A robot's head turns on a hollow vertical shaft, and this part holds the shaft's bearings on the shoulder beam. The beam's flat top is the datum; it is 4 mm thick, with a 24 mm hole on the neck's axis. Two 15 × 28 × 7 mm ball bearings fit between a clip on the shaft at the datum and a shaft shoulder 34 mm above it. A loose sleeve, 20 mm long, keeps their outer rings apart. Beyond that shoulder the shaft is 18 mm in diameter, and its head flange begins at 78 mm. A gear below the beam meshes with a pinion 42 mm behind the axis, and that distance must hold within 0.1 mm. The turning motor's case begins 32 mm behind the axis. A visitor may push the head sideways with 40 N, 152 mm above the beam. It works indoors, moves slowly, and 80 are needed a year.

The push of 40 N at 152 mm tips the shaft, so the bearings go as far apart as the shaft allows: 27 mm between centres. The upper one then carries 40 × 148.5 / 27 = 220 N.

I turn the housing from 6061 bar. Both bearings enter one 28 mm bore from the flange's side, so both seats are cut in one pass and line up. A 2 mm lip with a 24 mm hole stops the upper bearing and clears the 18 mm shaft by 3 mm all round. The beam closes the other end, so no cover is needed.

The barrel is 41 mm in diameter, which leaves a wall of 6.5 mm. The flange is 5 mm thick and 62 mm across; its 31 mm radius just clears the motor's case.

Four 4.5 mm holes on a 26.5 mm radius take the bolts, but their play would upset the gears. Two dowels in 3.98 mm press holes on the same radius set the position. All these holes are drilled in a jig centred in the bearing bore, and the dowels' two are drilled undersize and reamed to 3.98 mm.

The part in CadQuery (millimetres):

```python
"""Neck housing."""

import math
import cadquery as cq

B6902 = (15, 28, 7)
FLANGE_H = 5
PIN_HOLE = 3.98
NECK_FLANGE_D = 62
NECK_BARREL_D = 41
NECK_SEAT = 34
NECK_LIP_D = 24
NECK_LIP = 2
NECK_BOLT_R = 26.5
CLEAR = {2.2: 2.6, 2.5: 2.9, 2.9: 3.4, 3: 3.4, 3.5: 4, 4: 4.5, 4.2: 4.8, 5: 5.5, 6: 6.6, 8: 9}


def ring(radius, angles):
    return [(radius * math.cos(math.radians(a)), radius * math.sin(math.radians(a))) for a in angles]


def bores(points, d, depth):
    return cq.Workplane("XY").pushPoints(points).circle(d / 2).extrude(depth)


def turned(*outline):
    """Revolves an outline of (diameter, z) about z."""
    half = cq.Workplane("XZ").polyline([(d / 2, z) for d, z in outline]).close()
    return half.revolve(360, (0, 0, 0), (0, 1, 0))


NECK_BOLTS, NECK_DOWELS = ring(NECK_BOLT_R, (45, 135, 225, 315)), ring(NECK_BOLT_R, (0, 180))


def housing_outline(flange_d, barrel_d, bore, seat, lip_d, lip):
    """Both bearings go into one bore from the flange's side, up to a lip; the beam closes it."""
    end = seat + lip
    return [(bore + 1, 0), (flange_d - 1, 0), (flange_d, 0.5), (flange_d, FLANGE_H), (barrel_d, FLANGE_H), (barrel_d, end - 0.5), (barrel_d - 1, end), (lip_d, end), (lip_d, seat), (bore, seat), (bore, 0.5)]


housing = (
    turned(*housing_outline(NECK_FLANGE_D, NECK_BARREL_D, B6902[1], NECK_SEAT, NECK_LIP_D, NECK_LIP))
    .cut(bores(NECK_BOLTS, CLEAR[4], FLANGE_H))
    .cut(bores(NECK_DOWELS, PIN_HOLE, FLANGE_H))
)

result = housing
```
